In each of the switch's two drives a steel cam plate slides up and down by 28 mm, guided by two pillars that pass through slots in it. Please design the pillar. We build 500 switches a year with four pillars each, 2,000 in all.

Heights are from the floor on which the pillar stands, inside one half of a plastic case. Its socket there is moulded with a draft of 0.5°: the bore is 12.1 mm at the floor and 12.5 mm at the mouth, which lies at 24.3 mm. The plate is 8 mm thick, lies between 24.5 and 32.5 mm, and has slots 12.3 mm wide. It must not lift off its seat. The other half of the case comes down from above; its socket begins at 99 mm, 12.25 mm wide, and is closed at 107.7 mm, where it is 12.1 mm wide.

The plate pushes sideways with about 0.4 kN at most. A coil spring stands 10 mm from the pillar's axis, so keep within 9 mm radius. Everything is greased and indoors.

Strength decides little here. The sockets widen toward their mouths, so they hold the pillar near its two ends, at most 107.5 mm apart. 400 N at the middle of the plate, 28.5 mm up, gives 400 × 28.5 × 79 / 107.5 / (π × 12³ / 32) = 49 MPa, and drawn free-cutting steel bears over 300 MPa. What counts is a smooth round surface for the plate and shoulders in the right place. That is a turned part, and free-cutting steel bar suits it; zinc plating keeps off rust.

I start from 16 mm bright bar and turn a 12 mm spigot on each end, leaving the middle as it comes. The long spigot, 32.7 mm, stands in the lower socket and carries on through the plate. The shoulder above it stands 0.2 mm over the plate. It overlaps each side of the slot by about 1.8 mm, so the plate can slide but not lift.

The upper spigot is 8.7 mm long and enters the other half of the case, so the pillar is held at both ends. Shoulder and tip each stop 0.2 mm short there, so the pillar never keeps the case from closing. Chamfers of 1 mm lead both ends into their sockets.

The model, in CadQuery:

```python
"""Guide pillar. Stands on the floor of the case's lower half, at z = 0, and reaches into the upper half. The cam plate runs on its long end, under the shoulder."""

import cadquery as cq

PLATE = 2
FIT = 0.2
DECK_D = 116
CASE_WALL = 3
LEAD_IN = 1
SLIDE_Y = 22.5
GUIDE_D = 12
GUIDE_BAR = 16
GUIDE_SEAT_Y = 44
FLOOR_Y = DECK_D / 2 - CASE_WALL
BOLT_SUNK = PLATE + 0.3


def pillar_profile():
    """Radius and height."""
    r, bar, end = GUIDE_D / 2, GUIDE_BAR / 2, 2 * FLOOR_Y - BOLT_SUNK - FIT
    low, high = FLOOR_Y - SLIDE_Y + FIT, FLOOR_Y + GUIDE_SEAT_Y - FIT
    return [(r - LEAD_IN, 0), (r, LEAD_IN), (r, low), (bar, low), (bar, high), (r, high), (r, end - LEAD_IN), (r - LEAD_IN, end)]


profile = pillar_profile()
result = (
    cq.Workplane("XZ")
    .polyline([(0, 0), *profile, (0, profile[-1][1])])
    .close()
    .revolve(360, (0, 0, 0), (0, 1, 0))
)
```
